In a walking aid's free knee hinge, a glass-filled nylon arm swings on an anodised aluminium pivot, and this part is the bearing between them. Measured inboard from the arm's outer face, which runs against a flat washer, the arm has a 28.4 mm bore for 3.8 mm and then a recess 33 mm across; the retaining nut's face stands at 5.0 mm, and the pivot is 25.9 mm in diameter throughout. It carries about 9 N at each stride, through up to 120 degrees and for a million strides, with sweat and rain but no oiling, and 4,000 are needed a year.

The bearing runs dry between aluminium and glass-filled nylon, which would wear each other. Acetal slides on both without oil and takes up little water, so its clearances hold in rain.

The sleeve has a 26 mm bore and is 28.2 mm outside. That gives 0.1 mm of play on the pivot and 0.2 mm in the arm, so the bush floats and can turn on either face. The wall is 1.1 mm. Over 26 × 3.6 mm, 9 N is about 0.1 MPa, so wear is not what sizes it.

A flange, 32.5 mm across and 1 mm thick, lies in the 1.2 mm between the recess's floor and the nut. It keeps the arm's nylon off the nut and the bush in its place.

The whole bush is 4.6 mm long. It ends 0.2 mm below the arm's outer face, so the washer bears on the arm and not on the bush. It is turned from acetal tube, with 0.3 mm chamfers on the sleeve's end.

CAD program (FreeCAD, mm):

```python
"""Knee bush. Floats in the lower arm; the nut keeps it by its flange.

Drawn with z = 0 on the flange's face toward the nut, and z outboard: the arm's outer face lies at z = 4.8.
The heights from LOWER_TOP to BUSH_FLANGE_Z are counted from the washer's inboard face instead.
"""

import FreeCAD as App
import Part
from FreeCAD import Vector

LEAD_IN = 0.3
RING_T = 10
KNEE_PLAY = 0.2
NUT_D = 32.5
NUT_T = 4.8
BUSH_D = 28.4
BUSH_BORE = 26
BUSH_FLANGE_T = 1


def lathe_section(profile):
    """The half section of a round piece, from its (radius, z) corners."""
    points = [Vector(r, 0, z) for r, z in profile]
    return Part.Face(Part.makePolygon(points + points[:1]))


LOWER_TOP = -KNEE_PLAY  # the lower knee arm's outboard face
LOWER_BACK = LOWER_TOP - RING_T
NUT_SEAT_Z = LOWER_BACK + KNEE_PLAY + NUT_T
BUSH_FLANGE_Z = NUT_SEAT_Z + KNEE_PLAY


def bush_profile():
    bore, r, flange, top = BUSH_BORE / 2, (BUSH_D - KNEE_PLAY) / 2, NUT_D / 2, LOWER_TOP - BUSH_FLANGE_Z - KNEE_PLAY
    return [(bore + LEAD_IN, top), (r - LEAD_IN, top), (r, top - LEAD_IN), (r, BUSH_FLANGE_T), (flange, BUSH_FLANGE_T), (flange, 0), (bore, 0), (bore, top - LEAD_IN)]


bush = lathe_section(bush_profile()).revolve(Vector(0, 0, 0), Vector(0, 0, 1), 360)

result = bush
Part.show(result)
```
